All power, data and service plugs of a robot arm enter through one panel at the back of its base, which must stay dust- and splash-tight while heavy plugs are pulled on and off. Taking the middle connector's centre as datum, three bulkhead connectors stand upright at 0 and 104 mm to either side, each with an insert 33 by 96, a flange 43 by 140 and 5.5 thick, and four M4 by 10 screws at ±16 and ±65; the base behind has an opening from −138 to 138 across and from −50 to 54 in height, and M6 threads at ±52 and ±150 across, 60 below and 62 above, with a 2 mm rubber gasket between, 322 wide and reaching from 72 below to 78 above. We need 300 a year.

The connectors' M4 screws lie at ±65 in height, outside the base's opening, so there is solid rim behind them and no room for nuts. The panel itself has to carry the threads. I make it 5 mm thick: a 10 mm screw through the 5.5 flange then engages 4.5 mm and doesn't reach the gasket.

Flat S235 sheet, cut by laser, is enough. The three windows are 35 by 108, which lets the inserts through with 1 mm at each side. The outline, 322 by 150, leaves at least 11 mm from the M6 screws' centres to the edge and covers the gasket's rim all round. Eight plain 6.6 holes take those screws. The M4 holes are tapped after cutting, the outer edge is broken because hands meet it, and the panel is painted against rust.

The part in FreeCAD (millimetres):

```python
"""Connector panel, seen from outside: x runs across, y up. The middle connector's centre, the brief's datum, is at (0, 232); the back, on the gasket, is z = 0."""

import FreeCAD as App
import Part
from FreeCAD import Vector


def grid(xs, ys):
    return [(x, y) for x in xs for y in ys]


def oblong(x0, x1, y0, y1, height, r):
    box = Part.makeBox(x1 - x0, y1 - y0, height, Vector(x0, y0, 0))
    return box.makeFillet(r, [e for e in box.Edges if e.BoundBox.ZLength > height / 2])


CLEAR = {3: 3.4, 4: 4.5, 5: 5.5, 6: 6.6, 8: 9, 10: 11, 12: 13.5, 16: 17.5, 20: 22}

PANEL_SCREWS = grid((-150, -52, 52, 150), (172, 294))
PANEL_T = 5
PANEL_PLUGS = [(x, 232) for x in (-104, 0, 104)]
PLUG_SCREWS = grid((-16, 16), (-65, 65))  # housing size 24B
PLUG_WINDOW = (35, 108)  # in the panel


def drilled(points, d, depth):
    return [Part.makeCylinder(d / 2, depth, Vector(x, y, 0)) for x, y in points]


def centred(size, height, r, x=0, y=0):
    return oblong(x - size[0] / 2, x + size[0] / 2, y - size[1] / 2, y + size[1] / 2, height, r)


def plug_screws(screws, places):
    return [(x + u, y + v) for x, y in places for u, v in screws]


panel = oblong(-161, 161, 160, 310, PANEL_T, 6)
windows = [centred(PLUG_WINDOW, PANEL_T, 3, *p) for p in PANEL_PLUGS]
holes = drilled(PANEL_SCREWS, CLEAR[6], PANEL_T) + drilled(plug_screws(PLUG_SCREWS, PANEL_PLUGS), 4, PANEL_T)

result = panel.cut(windows + holes).removeSplitter()
Part.show(result)
```
